A 25 mg camera head pans 30 degrees each way on this one flexible layer. There is no other bearing, so it must bend easily about the upright pan axis and still resist the head's tilting. The head's weight acts about 4.4 mm ahead of it.

With the pan axis at mid-height as datum:
- fixed side: foil facings, 2 mm high, from 2.6 to 0.45 mm inward. A frame tenon, 0.148 mm thick and 0.6 mm high, passes through at 2.25 mm.
- moving side: facings from 0.45 mm outward. Two 0.3 mm rods pass through at 1.35 mm outward, 1.5 mm above and below.

The drive gives at most 0.015 N mm, and other springs need their share, so stay near a tenth of that at 30 degrees. The drive also loads the layer with up to 0.067 N in its plane. Dry air, ten pieces a year.

PET film of 0.023 mm bends by 0.67 % over the 0.9 mm between the facings, and the laser cuts it cleanly.

At the full height of 2 mm it would take 4,500 x (2 x 0.023³ / 12) / 0.9 x 0.524 = 0.0053 N mm, over a third of the drive. A window of 0.9 x 1.4 mm leaves two straps, each 0.3 mm wide, and the torque falls to 0.0016 N mm. The straps sit at the very top and bottom, 1.7 mm apart between centres, where they resist tilting best. In-plane stress is 0.067 / (0.6 x 0.023) = 5 MPa.

On the moving side the film becomes an upright bar, 0.8 x 3.8 mm, that takes both rods. Their holes are 0.4 mm and keep 0.2 mm of film around them. On the fixed side, a slot of 0.248 x 0.8 mm lets the frame's tenon through.

The model, in build123d:

```python
"""Pan film. x runs outward, with the pan axis at x = 2.5, and y runs up from mid-height."""

from build123d import *

skin = 0.05
film = 0.023
bond = 0.0125  # the adhesive between two layers of a laminate
laminate = 2 * (skin + bond) + film
rod_d = 0.3
play = 0.1
rod_hole = rod_d + play
corner_room = 0.2  # a mortise is this much longer than its tenon
pan_x = 2.5
pan_flexure = 0.9
strap = 0.3  # each flexure is two straps, at the top and the bottom
rod_x = 3.85
rod_pitch = 3.0
crank_bar, crank_h, crank_gusset = 0.8, 3.8, 0.1
frame_h = 2.0
web_x = 0.175
tenon_h = 0.6
plate_right = -0.1


def span(x0, x1, y0, y1):
    """The corners of a rectangle, by its edges."""
    return [(x0, y0), (x1, y0), (x1, y1), (x0, y1)]


def both_sides(upper):
    """An outline that is symmetric about x, from its upper half, left to right."""
    return [(x, -y) for x, y in upper] + upper[::-1]


def flat(outline, thickness, windows=(), holes=()):
    """A piece of sheet: an outline with windows, and holes (x, y, d)."""
    with BuildPart() as piece:
        with BuildSketch():
            Polygon(*outline, align=None)
            for window in windows:
                Polygon(*window, align=None, mode=Mode.SUBTRACT)
            for x, y, d in holes:
                with Locations((x, y)):
                    Circle(d / 2, mode=Mode.SUBTRACT)
        extrude(amount=thickness, dir=(0, 0, 1))
    return piece.part


def mortise(x, thickness, height):
    """The slot for an upright tenon whose middle is at x."""
    half_w, half_h = (thickness + play) / 2, (height + corner_room) / 2
    return span(x - half_w, x + half_w, -half_h, half_h)


web_mortise = mortise(web_x + laminate / 2, laminate, tenon_h)
rod_holes = [(rod_x, side * rod_pitch / 2, rod_hole) for side in (1, -1)]


def crank_outline(x, height):
    """The crank's upright bar with a leg of that height, which reaches inward to x."""
    inner, outer = rod_x - crank_bar / 2, rod_x + crank_bar / 2
    return both_sides([(x, height / 2), (inner - crank_gusset, height / 2), (inner, height / 2 + crank_gusset), (inner, crank_h / 2), (outer, crank_h / 2)])


window = span(pan_x - pan_flexure / 2, pan_x + pan_flexure / 2, strap - frame_h / 2, frame_h / 2 - strap)

result = flat(crank_outline(plate_right, frame_h), film, [web_mortise, window], rod_holes)
```
